We need the fixed front of a battery box under a drone.

Datum: the middle of the wall.

- It stands between a floor and a deck 149 mm apart. Both have slots 26 mm long over their round ends and 2.2 mm wide, centred at ±85 mm. The floor is 2.5 mm thick and the deck 3 mm; nothing may stick out of them.
- The side walls' outer faces are 278 mm apart, and the front has to cover their ends.
- Two 12 mm square posts are bonded behind it at the corners.
- Two batteries of 6 kg each lean on it through a foam block when the aircraft brakes: about 120 N at 1 g.
- Rain and spray reach the outside. Keep it light.
- 200 a year, fitted without screws of its own.

Held along its top and bottom and glued to a post at each side, this wall needs little strength: 120 N arrives spread by foam. A 2 mm sheet of phenolic laminate is enough, insulates next to the batteries, and fits the 2.2 mm slots with 0.2 mm of play.

It is 278 mm wide and 149 mm high, with two tabs above and two below at ±85 mm. The tabs are 20 mm wide, which leaves room for the slots' round ends. They are 2.3 mm long, so they stay 0.2 mm inside the thinner panel.

The part is routed flat with a 3 mm cutter, which cannot leave a sharp inner corner. The tab roots therefore have a 1.6 mm radius, and at 23.2 mm wide they still fit the straight part of the slot.

The model, in build123d:

```python
"""Front wall."""

from build123d import *

BELLY_Z = 605
BOX_X = 139
BOX_WALL = 2
FLOOR_TOP = 453
DECK_THICK = 3
TAB = 20
TAB_AT = 85
TAB_LENGTH = 2.3
DECK_Z = BELLY_Z - DECK_THICK
BOX_HEIGHT = DECK_Z - FLOOR_TOP
Z = Vector(0, 0, 1)


def profile(corners, plane=Plane.XY):
    """A polygon on a plane; a corner with a third number is rounded to that radius."""
    with BuildSketch(plane) as sketch:
        with BuildLine():
            Polyline(*(corner[:2] for corner in corners), close=True)
        make_face()
        for corner in corners:
            if len(corner) > 2:
                fillet(sketch.vertices().sort_by_distance(corner[:2])[0], corner[2])
    return sketch.sketch


def four_ways(quarter):
    """The corners of an outline that is symmetric about both axes."""
    half = [*quarter, *((-x, y, *r) for x, y, *r in quarter[::-1])]
    return [*half, *((x, -y, *r) for x, y, *r in half[::-1])]


def slab(corners, z0, z1, mode=Mode.ADD):
    extrude(profile(corners, Plane.XY.offset(z0)), z1 - z0, dir=Z, mode=mode)


def tabbed_wall(half_length, tab_at):
    half, out = BOX_HEIGHT / 2, BOX_HEIGHT / 2 + TAB_LENGTH
    slab(four_ways([(half_length, half), (tab_at + TAB / 2, half, 1.6), (tab_at + TAB / 2, out), (tab_at - TAB / 2, out), (tab_at - TAB / 2, half, 1.6)]), 0, BOX_WALL)


with BuildPart() as part:
    tabbed_wall(BOX_X, TAB_AT)

result = part.part
```
